Please design the lid for the rear wiring chamber of a servo motor. It comes off whenever a cable is changed, and water jets hit it.

The motor's rear face is 82 mm square, with its corners cut to a 103.5 mm circle. It has four M3 threads on an 85 mm circle, at 30, 120, 210 and 300°, anticlockwise from the front. A soft flat gasket lies between. The chamber is 74 mm across, and the middle 12 mm is free for 10 mm inward.

A cable clip is screwed to the centre from outside with an M5 screw, which pulls outward. The thread is a bought self-clinching nut with a closed end. Its shank is 8.75 mm across and 1.9 mm long, and its collar 11 mm. No screw heads may stand out at the rear. Quantity: 1,500 a year.

A flat lid needs no tool: I laser-cut it from 3 mm 5052-H32 plate to the outline of the motor's rear face, then finish the holes on a mill. The thickness lets the M3 heads sink into 6.3 mm countersinks, flush with the surface.

The clip's screw pulls outward, so the nut goes in from the inside. It presses into an 8.7 mm seat, 2 mm deep, which leaves a 1 mm ledge round a 5.2 mm hole. A pull on the screw draws the nut's collar against the plate, not out of its seat. The nut's closed end stops water that comes along the thread. Water could still creep through the hole and past the shank, as a press fit alone isn't watertight, so the nut goes in with sealant round its shank.

The outer edges have a 0.3 mm chamfer. The outside is painted, with countersinks and sealing face masked, so the screws also earth the lid.

The part in build123d (millimetres):

```python
"""Cover."""

from math import cos, radians, sin
from build123d import *

CLEARANCE = {3: 3.4, 4: 4.5, 5: 5.5}
EDGE = 0.3
BODY = 82
BODY_CORNER_D = 103.5
COVER_PCD = 85
COVER_ANGLE = 30
COVER_T = 3
COVER_SINK_D = 6.3
COVER_HOLE = 5.2
COVER_NUT_SEAT_D, COVER_NUT_SEAT_DEPTH = 8.7, 2
REARWARD = Rot(X=180)
QUARTERS = (0, 90, 180, 270)


def polar(radius, angle):
    return radius * cos(radians(angle)), radius * sin(radians(angle))


def clipped_square(width, corner_d):
    with BuildSketch() as outline:
        Rectangle(width, width)
        Circle(corner_d / 2, mode=Mode.INTERSECT)
    return outline.sketch


with BuildPart() as cover:
    extrude(clipped_square(BODY, BODY_CORNER_D), amount=COVER_T)
    chamfer(cover.edges().group_by(Axis.Z)[0], EDGE)
    with Locations([Pos(*polar(COVER_PCD / 2, COVER_ANGLE + turn)) * REARWARD for turn in QUARTERS]):
        CounterSinkHole(CLEARANCE[3] / 2, COVER_SINK_D / 2, COVER_T, counter_sink_angle=90)
    with Locations(REARWARD):
        CounterSinkHole(COVER_HOLE / 2, COVER_HOLE / 2 + 0.2, COVER_T, counter_sink_angle=90)
    with Locations((0, 0, COVER_T)):
        Hole(COVER_NUT_SEAT_D / 2, COVER_NUT_SEAT_DEPTH)

result = cover.part
```
